Two lift motors stand side by side on top of a moving column, with their ball screws hanging down in front of it. The plate between them is wanted. Datum: midway between the screw axes, level with the column's top.

- Column: its top is 144 wide and lies 13 to 23 mm behind the datum, with M4 threads at 0 and ±58, 18 behind.
- Motors: NEMA 17, 42.3 square, axes at ±32. Pilot 22 across and 2 high; four M3 threads on a 31 mm square, 4.5 deep.
- Each 8 mm screw comes with its ball nut on, flange 31 x 20. The nut can't be taken off.
- The motors are fitted before the plate goes on the column.
- A sheet shield hangs in front, 22 mm from the datum, on M3 screws at ±62, 4 up.
- Cable saddles (M3) on top at ±66, 6 behind.
- A stalled motor pulls or pushes with 400 N mm x 2π / 5 mm = 500 N.
- Make 300 a year.

With the nuts fixed on their screws, the motors can't be dropped through their 22.2 mm pilot holes. Each hole therefore opens to the front edge through a 10 mm slot: the screw slides in from the front and the motor settles into its pilot.

The rear motor screws are 15.5 mm behind the axes, so their heads would lie on the column's top. I sink all eight from below by 3.5 mm, enough for a 3 mm cap head. The three screws into the column stand beside and between the motors, where a key reaches them from above.

The plate is milled 6061, anodised, 144 x 47 x 8 mm. Its weakest line runs through the column screws, 18 mm behind the axes. For one motor that is half the plate, 72 - 7 = 65 mm: 500 N x 18 mm / (65 x 8² / 6) = 13 MPa. The 8 mm also leaves 2.5 mm on each side of the shield's M3 threads in the front edge.

CAD program (build123d, mm):

```python
"""Motor plate."""

from build123d import *

def grid(dx, dy, x=0, y=0):
    return [(x + i * dx / 2, y + j * dy / 2) for i in (-1, 1) for j in (-1, 1)]


def row(count, pitch, middle=0):
    return [middle + (k - (count - 1) / 2) * pitch for k in range(count)]


SIDES = (-1, 1)
UP = [0, 0, 1]
BACK = [0, 1, 0]
CLEAR = {3: 3.4, 4: 4.5, 5: 5.5}
PITCH = 9
INDEX = 5 * PITCH
HOME = -INDEX / 2
CARRIAGE_H = 13
MOTOR_W = 42.3
MOTOR_HOLES = grid(31, 31)
PILOT = 22
SCREW_D = 8
SCREW_X = 32
COLUMN_Y = 223
COLUMN_W = 144
COLUMN_T = 10
COLUMN_TOP = 355
SCREW_Y = COLUMN_Y - CARRIAGE_H
TOP_T, TOP_FRONT, TOP_SCREWS, TOP_SINK = 8, 22, row(3, 58), 3.5
SHIELD_SCREWS = [(0, 112), *[(s * 62, COLUMN_TOP + TOP_T / 2) for s in SIDES]]
PORTAL_Y = COLUMN_Y + COLUMN_T + CARRIAGE_H
PORTAL_W = 140
PORTAL_T = 8
PORTAL_TOP = 276
POST_W, POST_T = 44, 12
POST_X, POST_Y = (PORTAL_W - POST_T) / 2, PORTAL_Y + PORTAL_T + POST_W / 2


def at(points, z=0, on=Location()):
    return [on * Pos(x, y, z) for x, y in points]


def under(points, z=0, on=Location()):
    return [place * FLIP for place in at(points, z, on)]


def facing(way, points):
    return [Location(Plane(point, z_dir=way)) for point in points]


def mounts(*rows):
    """Cable tie mounts by name: the copy that carries each, and its place."""
    return {name: (copy, Location(Plane(origin, along, normal))) for name, copy, origin, along, normal in rows}


FLIP = Rot(180, 0, 0)
TOP = Pos(HOME, SCREW_Y, COLUMN_TOP)
SADDLES = mounts(  # screwed, for the leads that move with the head
    *[(f"head {k}", "Motor plate-1", (HOME + s * (COLUMN_W / 2 - 6), SCREW_Y + 6, COLUMN_TOP + TOP_T), BACK, UP) for k, s in enumerate(SIDES, 1)],
    *[(f"column {k}", "Column-1", (HOME + s * COLUMN_W / 2, COLUMN_Y + COLUMN_T / 2, z), UP, (s, 0, 0)) for k, s, z in ((1, -1, 300), (2, 1, 345))],
    *[(f"post top {k}", f"Post-{k}", (s * POST_X, POST_Y + 14, PORTAL_TOP), BACK, UP) for k, s in enumerate(SIDES, 1)])
HIGH = (Align.CENTER, Align.CENTER, Align.MAX)
CUT = Mode.SUBTRACT


def block(x, y, z, mode=Mode.ADD):
    """A box; each size is a pair of limits, or a width about the middle."""
    spans = [s if isinstance(s, tuple) else (-s / 2, s / 2) for s in (x, y, z)]
    with Locations(tuple(sum(s) / 2 for s in spans)):
        Box(*(abs(b - a) for a, b in spans), mode=mode)


def bore(places, d, depth, mode=CUT):
    with Locations(*places):
        Cylinder(d / 2, depth, align=HIGH, mode=mode)


def saddle_holes(copy, place):
    bore([place.inverse() * seat for on, seat in SADDLES.values() if on == copy], 3, 8)


def motor_seat(thick):
    """NEMA 17 seat, with a slot toward -y through which the screw goes in."""
    bore(at([(0, 0)], thick), PILOT + 0.2, thick)
    bore(at(MOTOR_HOLES, thick), CLEAR[3], thick)
    block(SCREW_D + 2, (0, -MOTOR_W), (0, thick), CUT)


with BuildPart() as plate:
    block(COLUMN_W, (-TOP_FRONT, CARRIAGE_H + COLUMN_T + 2), (0, TOP_T))
    with Locations(*[(s * SCREW_X, 0) for s in SIDES]):
        motor_seat(TOP_T)
        bore(under(MOTOR_HOLES), 6.5, TOP_SINK)
    bore(under([(x, CARRIAGE_H + COLUMN_T / 2) for x in TOP_SCREWS]), CLEAR[4], TOP_T)
    bore(facing((0, -1, 0), [(x, -TOP_FRONT, TOP_T / 2) for x, _ in SHIELD_SCREWS[1:]]), 3, 8)
    saddle_holes("Motor plate-1", TOP)

result = plate.part
```
